Stray room light ruins a measurement, so the open-topped optical rooms of a cast bench need a removable lid.

Datum: x from the leftmost screw, y from the frontmost.
- M3 bosses, 7.6 mm across at their foot: (0, 227), (0, 127), (64, 127), (64, 38), (142, 38), (142, 0), (249, 0), (249, 227), (148, 145), (249, 145), (148, 227). The first eight, in this order, trace the outer wall.
- The walls end 2 mm below the bosses. A 3 mm foam gasket, bonded to the lid, seals that gap.
- Neighbours: a warm cover whose edge runs at y 234, and a round well of 66 mm radius about (-37, 62). Touch neither.
- Six adhesive cable mounts, 19 mm square, go on top.
- Inside it must not reflect.
- Indoors, 10 to 40 °C; 3,000 a year

The bosses all end at one height, so the lid can be flat. It is laser-cut from 1.5 mm aluminium 5052 and anodised black, with no bends and no tool of its own.

The outline follows the outer wall at 5.5 mm beyond the screw lines. That covers bosses and walls and gives the gasket a rim to lie on. At the rear the edge stops at y 232.5, 1.5 mm from the warm cover. The inner step of the outline keeps clear of the round well. Outer corners have a 4 mm radius.

Eleven 3.4 mm holes take the M3 screws. These pull the sheet down on the bosses, not on the foam, so the gasket is always squeezed from 3 to 2 mm. The longest distance between screws is 148 mm, along the rear edge; that is where a light leak should be looked for first. The plain top leaves room for the cable mounts.

The part in OpenSCAD (millimetres):

```openscad
// Bench cover. The brief's datum, x 0 and y 0, lies here at x -42, y -147; the underside is at z 0.

$fn = 96;

SHEET = 1.5;
BEAM_Y = -85;
FOCAL = 125;
OFF_AXIS = 15;
MIRROR_GAP = 40;
SLIT_REACH = FOCAL * cos(OFF_AXIS) - MIRROR_GAP;
ENTRY_Y = BEAM_Y + SLIT_REACH;
LENS_WALL_X = 22;
SLIT_WALL_Y = ENTRY_Y + 2.2;
COVERED = [
    [-42, 80], [-42, -20], [LENS_WALL_X, -20], [LENS_WALL_X, -109],
    [100, -109], [100, -147], [207, -147], [207, 80]
];
COVER_SCREWS = concat(COVERED, [[106, SLIT_WALL_Y], [207, SLIT_WALL_Y], [106, 80]]);
CLEAR = 3.4;

// The outline, grown with sharp corners, then rounded by r at inner and outer corners.
module walled(corners, grow, r) {
    offset(r = r)
        offset(r = -2 * r)
            offset(delta = r)
                offset(delta = grow)
                    polygon(corners);
}

module cover_plan(hole) {
    difference() {
        walled(COVERED, 5.5, 4);
        for (p = COVER_SCREWS)
            translate(p) circle(d = hole);
    }
}

linear_extrude(height = SHEET)
    cover_plan(CLEAR);
```
